This piece holds a small muscle-driven skeleton under the surface of a bath and brings its wiring up to a connector. Heights are from the skeleton's pivot.

- Skeleton: top at 18, 0.7 thick, 4.2 deep, with a central slot 2.8 wide and 1.4 deep. Anchor blocks lie on both faces with their tops at 18; each has a 0.3 peg, 0.25 long, entering the slot at 17.7.
- Conductors on each face, 0.1 thick, in the plane of the skeleton's face: a middle one 1.0 wide, from 32.8 down to 20.3, where it bends outward, having turned 25° aside from about 21.9; and a hairpin with 0.6 legs at ±1.5, which run on down the skeleton, and its arch centred at 35.5.
- Header: 3.2 × 6.75, underside at 42, with four 0.35 tails 2.3 long, 1.25 apart in a row 0.45 off its middle. Insulated 0.25 leads join tails and conductors, and must end up sealed.
- Clamp: flat jaws from 33.2 to 41.2, opening to 3 mm. The piece should rest on them.

The medium, at 37 °C, stands between 23.2 and 27.2. Hung mass is under 1 g. We build 30 a year.

One print in clear resin joins all four neighbours. It is built on edge, so the layers run along the blade and no support stands in a groove.

- **Foot:** a tongue of 2.5 × 1.2 × 0.7 enters the slot with 0.3 of play. The shoulders of the 1.0 mm blade set the height, so the pegs get a slot 0.6 wide and 0.9 high, not a round hole.
- **Grooves:** 0.15 deep, with their floor flush with the skeleton's face, so the hairpin's legs run straight through. The middle conductor leaves its groove at 20.3, above the pad under which the anchor blocks stop, and which ends at 19.5. Ribs 0.5 wide from 22.5 upward keep the conductors apart, with 0.2 of play for glue.
- **Head:** 2.0 × 6.4, inside the 3 mm jaws. A well 4.8 wide in each face, joined by a window above 38, takes leads and potting and fills up flush for the clamp.
- **Collar:** it starts at 41.2 and overhangs the head by 1.35 on each side, so it rests on the jaws. Its pocket gives the header 0.3 of play.

The model, in build123d:

```python
"""Stem. Its tongue stands between the spine's rails. Grooves in both faces locate the tracks and lead them into the wells of its head.

A flat clamp grips the potted head by its two faces, and the socket's collar rests on the jaws."""

from build123d import *

SPINE_H = 18
SPINE_T = 0.7
DEPTH, RAIL = 4.2, 0.7  # of the whole skeleton, and of its front and its rear rail
GAP = DEPTH - 2 * RAIL
TONGUE_H = 1.2
GLUE_PLAY = 0.2
TONGUE_PLAY = 0.3  # tongue and rails both print proud and are lacquered, and still leave room for the glue
TONGUE_Z = SPINE_H - TONGUE_H / 2
TIP_R = 0.2
PEG_HOLE = 0.6
TAB_W = 1.0
TRACK_W = 0.6
TRACK_Y = 1.5
PAD_H, TAB_TOP, HAIRPIN_Z = 1.2, 32.8, 35.5  # bare pads in the head, about 3 apart; the rest is lacquered but for the tips
STEM_T = 1.0
STOP_H, RIBS_FROM = 1.5, 22.5  # a pad at its foot, against which the fixed anchors stop, and ribs between the tracks
HEAD_FROM, HEAD_T, HEAD_W, HEAD_R, NECK_H = 30, 2.0, 6.4, 0.5, 2
DAM_H, WELL_W, WINDOW_Z = 1.0, 4.8, 38  # a well in each face holds the potting, and a window joins the two
COLLAR_WALL, COLLAR_FLOOR, COLLAR_DEPTH, SOCKET_PLAY = 0.6, 0.8, 1.5, 0.3
SOCKET_Z = 42
SOCKET_W = 3.2
SOCKET_L = 6.75

foot, channel = (Align.CENTER, Align.MIN), 2 * TRACK_Y + TRACK_W + GLUE_PLAY
rib_in, rib_out = (TAB_W + GLUE_PLAY) / 2, TRACK_Y - (TRACK_W + GLUE_PLAY) / 2
with BuildPart() as stem:
    with BuildSketch(Plane.YZ), Locations((0, SPINE_H)):
        Rectangle(DEPTH, HEAD_FROM - SPINE_H, align=foot)
    extrude(amount=STEM_T / 2, both=True)
    for z, grown in ((HEAD_FROM - NECK_H, 0), (HEAD_FROM, HEAD_T - STEM_T)):
        with BuildSketch(Plane.XY.offset(z)):
            Rectangle(STEM_T + grown, DEPTH + grown)
    loft()
    with BuildSketch(Plane.YZ) as tongue, Locations((0, TONGUE_Z)):
        Rectangle(GAP - TONGUE_PLAY, TONGUE_H)
        chamfer(tongue.vertices().group_by(Axis.Y)[0], TIP_R)
        Circle(PEG_HOLE / 2, mode=Mode.SUBTRACT)
        Rectangle(PEG_HOLE, TONGUE_H / 2, align=foot, mode=Mode.SUBTRACT)  # a slot for the pegs, since the shoulders set the stem's height
    extrude(amount=SPINE_T / 2, both=True)
    with BuildSketch(Plane.YZ), Locations((0, HEAD_FROM)):
        RectangleRounded(HEAD_W, SOCKET_Z - HEAD_FROM, HEAD_R, align=foot)
    extrude(amount=HEAD_T / 2, both=True)
    with BuildSketch(Plane.XY.offset(SOCKET_Z - COLLAR_FLOOR)):
        RectangleRounded(SOCKET_W + SOCKET_PLAY + 2 * COLLAR_WALL, SOCKET_L + SOCKET_PLAY + 2 * COLLAR_WALL, HEAD_R)
    extrude(amount=COLLAR_FLOOR + COLLAR_DEPTH)
    with BuildSketch(Plane.XY.offset(SOCKET_Z)):
        Rectangle(SOCKET_W + SOCKET_PLAY, SOCKET_L + SOCKET_PLAY)
    extrude(amount=COLLAR_DEPTH, mode=Mode.SUBTRACT)
    chamfer(stem.faces().sort_by(Axis.Z)[-1].inner_wires()[0].edges(), TIP_R)
    with BuildSketch(Plane.YZ.offset(SPINE_T / 2)):
        with Locations((0, SPINE_H)):
            Rectangle(channel, HAIRPIN_Z - SPINE_H, align=foot)
            Rectangle(2 * rib_out, STOP_H, align=foot, mode=Mode.SUBTRACT)
        with Locations((0, HEAD_FROM + DAM_H)):
            Rectangle(WELL_W, SOCKET_Z - HEAD_FROM - DAM_H, align=foot)
        with Locations((0, RIBS_FROM)), GridLocations(rib_in + rib_out, 0, 2, 1):
            Rectangle(rib_out - rib_in, TAB_TOP + PAD_H - RIBS_FROM, align=foot, mode=Mode.SUBTRACT)
    grooves = extrude(amount=(HEAD_T - SPINE_T) / 2, mode=Mode.SUBTRACT)
    mirror(grooves, about=Plane.YZ, mode=Mode.SUBTRACT)
    with BuildSketch(Plane.YZ), Locations((0, WINDOW_Z)):
        Rectangle(WELL_W, SOCKET_Z - WINDOW_Z, align=foot)
    extrude(amount=HEAD_T / 2, both=True, mode=Mode.SUBTRACT)

result = stem.part
```
